- Takes oil from a standing shaft into a robot's turning column and carries the base axis's servo valve.
- Datum: top face of the actuator below, which has a boss 110 mm across and 4 mm high.
- Shaft: 67.9 mm across, ending at 61 mm. Pressure leaves it at 25 mm, return at 41 mm; leak oil can go back into it at 12.6 mm.
- Actuator ports at x = 70, y = ±35, and a drain at x = 66, y = 0 that the block must shut. The O-rings of all three lie in the actuator's face. M8 threads lie on a 132 mm circle at 60°, 120°, 240° and 300°.
- The actuator's M12 screws, on a 215 mm circle in 20 mm counterbores, must go in with the block fitted.
- It carries an ISO 10372-02 servo valve on a lock valve, a position sensor on top (M4 screws at ±44) and four M12x1.5 hose ports.
- Block and actuator, together under 50 kg, are lowered into the column on two M8 lifting eyes in the block's top.
- 14 MPa, and up to 16 MPa between lock valve and actuator, where the lock valve's reliefs open; 240° of turn at 60°/s.
- 12 a year.

Bore and grooves must be true to each other, so they are turned first; the outline is milled afterwards. I choose 7075 aluminium, as the seals stay put in its bore and slide on the steel shaft.

The block is 62 mm high with a 68 mm bore. Two oil grooves, 6 mm wide and 4 mm deep, face the shaft's outlets. Seals lie at 17.1, 33 and 48.9 mm. Below the pressure groove a leak groove and a fourth seal, at 8.1 mm, keep oil from the bearing underneath.

At the thinnest side, 24 mm of wall stands behind an oil groove. As a ring of 38 and 62 mm radius it sees 14 × (62² + 38²)/(62² − 38²) = 31 MPa.

The corners stay within a 95 mm radius, and the M12 counterbores begin at 97.5 mm. The valve sits on the front face, 89 mm out, with short drillings to both actuator ports.

The part in build123d (millimetres):

```python
"""Swivel block."""

import math
from typing import NamedTuple
from build123d import *

PX = (1, 0, 0)
PY = (0, 1, 0)
DOWN = (0, 0, -1)
COARSE = {3: 0.5, 4: 0.7, 5: 0.8, 6: 1, 8: 1.25, 10: 1.5, 12: 1.75}  # ISO 261
CLEARANCE = {3: 3.4, 4: 4.5, 5: 5.5, 6: 6.6, 8: 9, 10: 11, 12: 13.5}  # ISO 273, medium
COUNTERBORE = {3: 6, 4: 8, 5: 10, 6: 11, 8: 15, 10: 18, 12: 20}
GROOVE = {1.5: (2, 1.2), 2: (2.7, 1.6), 3: (3.7, 2.4)}  # static O-ring's cord: width and depth of its groove, 20% squeeze
DRILL_POINT = 118


class Port(NamedTuple):
    """An ISO 9974 port with its ISO 8434-1 series L fittings (250 bar), tube and hose."""

    thread: float
    pitch: float
    stud: float
    hexagon: float
    tube: float
    hose: float
    bore: float


MAIN = Port(12, 1.5, 9, 17, 10, 13, 7)  # foot, column and upper arm


class Pad(NamedTuple):
    """An ISO 10372 servo valve pad. A and B lie along its x; P lies on -y, beside the locating pin, and T on +y."""

    circle: float
    port: float
    bolts: tuple
    screw: int
    body: tuple
    foot: float
    pin: tuple  # x, y and diameter of its hole
    lock: float  # height of the lock valve that goes under the servo valve
    lead: int  # the side, along y, on which the coil's lead leaves


PAD_02 = Pad(15.9, 5, (42.9, 34.1), 5, (54, 46, 44), 12, (-9.9, -12.7, 3.5), 20, 1)  # sweep, shoulder and elbow


class RotarySeal(NamedTuple):
    """A hard, low-friction cap that slides on the shaft, over an O-ring that stands still, in an ISO 7425-2 groove."""

    width: float
    depth: float
    cap: float
    cord: float


LIGHT_SEAL, HEAVY_SEAL = RotarySeal(2.2, 2.45, 1, 1.78), RotarySeal(3.2, 3.75, 1.6, 2.62)
PRESS_FIT = 0.02  # k5 on a journal, N7 in a seat


class Bearing(NamedTuple):
    name: str
    bore: float
    outside: float
    width: float
    grams: float
    cage: float = 0  # how far a tapered bearing's cage stands out past the back of its cup
    room: float = 1  # left free on that side

    journal = property(lambda b: b.bore + PRESS_FIT)
    seat = property(lambda b: b.outside - PRESS_FIT)


NCF2914 = Bearing("cylindrical roller bearing NCF 2914, 70 x 100 x 19", 70, 100, 19, 480)
T32014 = Bearing("tapered roller bearing 32014, 70 x 110 x 25", 70, 110, 25, 840, 2, 5)


class Sensor(NamedTuple):
    """A hollow-shaft position sensor with two lugs on its y axis."""

    bore: float
    sleeve: float
    outside: float
    height: float
    lugs: float

    journal = property(lambda s: s.bore - BOND_PLAY)


FEEDBACK = Sensor(22, 32, 72, 24, 44)  # resolver, tachometer and two cam limit switches
BOND_PLAY = 0.02


def polar(radius, angle, *z):
    return (radius * math.cos(math.radians(angle)), radius * math.sin(math.radians(angle)), *z)


def frame(origin, x, z):
    return Location(Plane(origin, x_dir=x, z_dir=z))


def point(place, *xyz):
    return tuple((place * Pos(*xyz)).position)


def way(place, *xyz):
    return tuple(((place * Pos(*xyz)).position - place.position).normalized())


def outline(corners):
    """A face through corners (x, y) or (x, y, size): a positive size rounds that corner, a negative one chamfers it."""
    runs = []
    for before, corner, after in zip(corners[-1:] + corners[:-1], corners, corners[1:] + corners[:1]):
        at, size = Vector(corner[:2]), corner[2] if len(corner) > 2 else 0
        back, on = (Vector(before[:2]) - at).normalized(), (Vector(after[:2]) - at).normalized()
        half = math.radians(back.get_angle(on)) / 2
        leg = size / math.tan(half) if size > 0 else -size
        crown = at + (back + on).normalized() * (size / math.sin(half) - size) if size > 0 else None
        runs.append((at + back * leg, crown, at + on * leg))
    with BuildSketch() as sketch:
        with BuildLine():
            for (start, crown, end), (following, _, _) in zip(runs, runs[1:] + runs[:1]):
                if crown is not None:
                    ThreePointArc(start, crown, end)
                elif (end - start).length > 1e-6:
                    Line(start, end)
                if (following - end).length > 1e-6:
                    Line(end, following)
        make_face()
    return sketch.sketch


def both_sides(corners):
    """Completes corners with their mirror image in the x axis."""
    return corners + [(c[0], -c[1], *c[2:]) for c in reversed(corners)]


def section(profile):
    """The half section (radius, z) of a turned piece."""
    return Plane.XZ * outline(profile)


def groove(radius, z, width, depth, rising=True):
    """The four corners of a groove in a profile; depth is negative on a shaft."""
    corners = [(radius, z - width / 2), (radius + depth, z - width / 2), (radius + depth, z + width / 2), (radius, z + width / 2)]
    return corners if rising else corners[::-1]


class Drilling(NamedTuple):
    """A hole from `at` along `along`. depth is that of the full diameter; sink is a counterbore (diameter, depth)."""

    at: tuple
    along: tuple
    d: float
    depth: float
    through: bool = False
    thread: float = 0
    pitch: float = 0
    thread_depth: float = 0
    reamed: bool = False
    sink: tuple = (0, 0)

    def moved(self, place):
        return self._replace(at=point(place, *self.at), along=way(place, *self.along))


def tapped(at, along, size, depth, through=False, pitch=0):
    pitch = pitch or COARSE[size]
    return Drilling(at, along, round(size - pitch + 0.01, 1), depth if through else depth + 2 * pitch, through, size, pitch, depth)


def clear(at, along, size, depth, sunk=0):
    return Drilling(at, along, CLEARANCE[size], depth, True, sink=(COUNTERBORE[size] if sunk else 0, sunk))


def ring_recess(bore, cord):
    return (bore + 2 * cord, GROOVE[cord][1])


def oilway(start, end, d, through=False, ring=None):
    """An oil passage; ring (bore, cord) gives its mouth a recess for a face seal."""
    run = Vector(end) - Vector(start)
    return Drilling(start, tuple(run.normalized()), d, run.length, through, sink=ring_recess(*ring) if ring else (0, 0))


def port(at, along, size):
    return tapped(at, along, size.thread, size.stud + 2 * size.pitch, pitch=size.pitch)


def pad_bolts(pad):
    return [(x * pad.bolts[0] / 2, y * pad.bolts[1] / 2) for x in (-1, 1) for y in (-1, 1)]


def pin_hole(pad, z=0):
    return Drilling((*pad.pin[:2], z), DOWN, pad.pin[2], 2)


def pad_holes(pad, place):
    return [hole.moved(place) for hole in (pin_hole(pad), *[tapped((*at, 0), DOWN, pad.screw, 9.5) for at in pad_bolts(pad)])]


def sensor_threads(sensor, z, depth=9, through=False):
    return [tapped((0, y * sensor.lugs, z), DOWN, 4, depth, through) for y in (-1, 1)]


REAM_STOCK, REAM_RUN_ON, LEAD_IN = 0.1, 1, 0.4


def hole_cutter(hole):
    """The room that a drilled, tapped, reamed or counterbored hole takes."""
    steps = [(d / 2, depth) for d, depth in (hole.sink, (hole.thread, hole.thread_depth), (hole.d, hole.depth)) if d]
    if hole.reamed and not hole.through:
        steps.append(((hole.d - REAM_STOCK) / 2, hole.depth + REAM_RUN_ON))
    corners, reached = [(0, 0)], 0
    for radius, depth in steps:
        if depth > reached:
            corners, reached = corners + [(radius, reached), (radius, depth)], depth
    if hole.reamed:
        corners[1:2] = [(hole.d / 2 + LEAD_IN, 0), (hole.d / 2, LEAD_IN)]
    corners.append((0, reached + (0 if hole.through else corners[-1][0] / math.tan(math.radians(DRILL_POINT / 2)))))
    half = Face(Wire.make_polygon([(r, 0, z) for r, z in corners]))
    return Plane(hole.at, z_dir=hole.along) * Solid.revolve(half, 360, Axis.Z)


def drill(holes):
    """Takes holes out of the part that is being built."""
    if holes:
        add([hole_cutter(hole) for hole in holes], mode=Mode.SUBTRACT)


class Unit(NamedTuple):
    """A single-vane actuator about z, its middle at z = 0 and its barrier on +x."""

    bore: float
    hub: float
    width: float
    stator: float  # half the stator's length; the end plates' spigots fill it down to the width
    flange: float
    outside: float
    bolt_circle: float
    bearing: Bearing
    cord: float
    seal: float  # square section of the frames that seal vane and barrier
    vane: float  # its thickness
    floor: float  # of its pocket in the rotor, from the axis
    corner: float  # of that pocket
    vane_screw: tuple  # size, length, distance of the two rows from the seal, places along the axis
    barrier: float  # half its width
    dowel: tuple  # diameter, length, x, y
    travel: float  # each way, until the vane meets the barrier
    cover: tuple = ()  # a wrist unit's end plate: number of screws, angle of the first, their length, angle of the dowel
    boss: float = 0  # pilot on each end plate
    rotary: RotarySeal = LIGHT_SEAL

    face = property(lambda u: u.stator + u.flange)
    shoulder = property(lambda u: u.face + u.boss - u.bearing.width - (T32014.room if u.boss else 0))
    land = property(lambda u: u.shoulder - u.bearing.room)  # the plate is relieved under the bearing's inner ring and cage
    corner_floor = property(lambda u: u.width / 2 + CORNER_SEAL[1])
    running_width = property(lambda u: u.width - 2 * SIDE_PLAY)  # of vane and barrier
    groove_width = property(lambda u: 1.25 * u.seal)
    groove_depth = property(lambda u: (1 - SEAL_SQUEEZE) * u.seal)  # from the face that the seal presses on

    def torque(self, mpa):
        return round(mpa * self.width * (self.bore**2 - self.hub**2) / 8000)


LARGE = Unit(180, 80, 60, 40, 30, 230, 215, NCF2914, 3, 3, 54, 20, 5.5, (10, 60, 16.5, (-19, 0, 19)), 28, (12, 80, 66, 16), 130, boss=4, rotary=HEAVY_SEAL)
SIDE_PLAY = 0.1
SEAL_SQUEEZE = 0.1
CORNER_SEAL = (2, 2.5)
PILOT = T32014.outside  # the actuator's boss enters a bore of this size
CAP_BOLTS = [polar(66, angle) for angle in (60, 120, 240, 300)]
LARGE_PORTS = [(70, -35), (70, 35)]
LEAK_SPREAD = {LIGHT_SEAL: 3.1, HEAVY_SEAL: 4.5}
LEAK_GROOVE = (1.3, 0.5)
END_GAP = 0.5
SWIVEL_BORE = LARGE.bearing.bore - 2
SWIVEL_HEIGHT, SWIVEL_MIDDLE = 62, 33
SWIVEL_LEAK = SWIVEL_MIDDLE - PAD_02.circle - LEAK_SPREAD[HEAVY_SEAL]
RISER_LEVELS = [SWIVEL_MIDDLE - PAD_02.circle / 2, SWIVEL_MIDDLE + PAD_02.circle / 2]
SWIVEL_BLANK, SWIVEL_FRONT, SWIVEL_SIDE = 192, 89, 68
SWIVEL_OUTLINE = both_sides([(SWIVEL_FRONT, 32), (62, SWIVEL_SIDE), (-50, SWIVEL_SIDE), (-62, 56)])
SWIVEL_SEALS = [SWIVEL_LEAK - LEAK_SPREAD[HEAVY_SEAL]] + [SWIVEL_MIDDLE + k * PAD_02.circle for k in (-1, 0, 1)]
SWIVEL_GROOVES = sorted([(z, HEAVY_SEAL.width, HEAVY_SEAL.depth) for z in SWIVEL_SEALS] + [(z, 6, 4) for z in RISER_LEVELS] + [(SWIVEL_LEAK, *LEAK_GROOVE)], reverse=True)
SWIVEL_PROFILE = [
    (SWIVEL_BORE / 2, LARGE.boss + END_GAP, -0.5), (PILOT / 2, LARGE.boss + END_GAP), (PILOT / 2, 0, -0.5),
    (SWIVEL_BLANK / 2, 0), (SWIVEL_BLANK / 2, SWIVEL_HEIGHT), (SWIVEL_BORE / 2, SWIVEL_HEIGHT, -0.5),
    *[c for z, width, depth in SWIVEL_GROOVES for c in groove(SWIVEL_BORE / 2, z, width, depth, rising=False)],
]


def working_lines(front, height, ring=None):
    """From A and B of a pad that faces +x, down to the two ports of a large actuator."""
    lines = []
    for x, y in LARGE_PORTS:
        bend = (x, math.copysign(PAD_02.circle / 2, y), height)
        lines += [oilway((front, *bend[1:]), (x - 2, *bend[1:]), PAD_02.port), oilway((x, y, 0), (x, y, 2), 10, ring=ring), oilway((x, y, 0), bend, 4.5)]
    return lines


SWIVEL_PAD = frame((SWIVEL_FRONT, 0, SWIVEL_MIDDLE), PY, PX)
SWIVEL_BOLTS = [clear((*at, SWIVEL_HEIGHT), DOWN, 8, SWIVEL_HEIGHT) for at in CAP_BOLTS]
SWIVEL_PORTS = [port((x, side * SWIVEL_SIDE, z), (0, -side, 0), MAIN) for side, places in ((1, (14, -14)), (-1, (6, -20))) for x, z in zip(places, RISER_LEVELS)]
SWIVEL_EYES = [tapped((side * 50, -side * 28, SWIVEL_HEIGHT), DOWN, 8, 14) for side in (-1, 1)]  # the actuator, with this block on it, is lowered on two lifting eyes
SWIVEL_VENT = Drilling((SWIVEL_OUTLINE[3][0], 0, LARGE.boss + 1.5), PX, 4, 16)  # of the room over the bearing
SWIVEL_HOLES = [
    SWIVEL_VENT, *SWIVEL_BOLTS, *SWIVEL_PORTS, *SWIVEL_EYES, *pad_holes(PAD_02, SWIVEL_PAD), *sensor_threads(FEEDBACK, SWIVEL_HEIGHT), *working_lines(SWIVEL_FRONT, SWIVEL_MIDDLE),
    *[oilway((SWIVEL_FRONT, 0, z), (SWIVEL_BORE / 2 + 1, 0, z), PAD_02.port) for z in RISER_LEVELS],
    *[Drilling(h.at, h.along, 5.5, SWIVEL_SIDE - round(math.sqrt((SWIVEL_BORE / 2 + 1) ** 2 - h.at[0] ** 2))) for h in SWIVEL_PORTS],
]

with BuildPart() as block:
    revolve(section(SWIVEL_PROFILE), Axis.Z)
    extrude(outline(SWIVEL_OUTLINE), 2 * SWIVEL_HEIGHT, both=True, mode=Mode.INTERSECT)
    drill(SWIVEL_HOLES)

result = block.part
```
